Each corner of a studio camera base shows the product's name on its sloping top. The same plate has to hide the screws that hold the corner's cover, yet come off quickly for service.

All positions are from the plate's middle, along the slope.

- Flat face: 187 mm long, and from 161 mm wide at its inner end to 212 mm at its outer end, where the cover's edge begins to round off by 8 mm. The plate's middle lies 94 mm from the inner end.
- Two M3 threads at ±55 mm.
- Two open screw holes, 11 mm across, at 79 mm inward and 76 mm outward; both must be covered.
- Shoes and hands brush over it, so no sharp edges.
- 120 a year.

The two screw holes decide the length. Their far edges lie 84.5 and 81.5 mm from the middle, so a plate 184 mm long covers both with at least 7.5 mm to spare and still ends on the flat face, 1 mm short of the rounded outer edge. The width of 58 mm is free; it covers the 11 mm holes easily and gives room for lettering. A blank plate would hide the screws but not show the name, so a marking laser engraves this through the dark paint, in the 100 mm between the screw heads, before the plate is fitted. The letters show as bright aluminium, which needs no paint in a studio. Only paint comes off, so the engraving leaves no burr.

The plate is laser cut from 1.52 mm 5052-H32 aluminium, painted dark and then engraved. At 120 a year the files for cutting and lettering cost nothing to keep, while a stamping die would not pay.

Two 3.4 mm holes take M3 button screws. Two are enough for so light a piece, and a fitter has it off in a minute to reach the screws below. The corners are rounded by 2 mm, and the plates are tumbled after cutting, which takes the burr off every edge that a hand may meet.

The part in CadQuery (millimetres):

```python
"""Name plate."""

import cadquery as cq

CLEAR = {3: 3.4, 4: 4.5, 5: 5.5, 6: 6.6, 8: 9, 10: 11}
PLATE_L, PLATE_W, PLATE_T, PLATE_SCREW = 184, 58, 1.52, 55  # name plates

# the name is engraved through the paint of its upper face, and takes no metal
plate = (
    cq.Workplane("XY")
    .rect(PLATE_W, PLATE_L)
    .extrude(PLATE_T)
    .edges("|Z")
    .fillet(2)
    .cut(
        cq.Workplane("XY")
        .pushPoints([(0, -PLATE_SCREW), (0, PLATE_SCREW)])
        .circle(CLEAR[3] / 2)
        .extrude(PLATE_T)
    )
)

result = plate
```
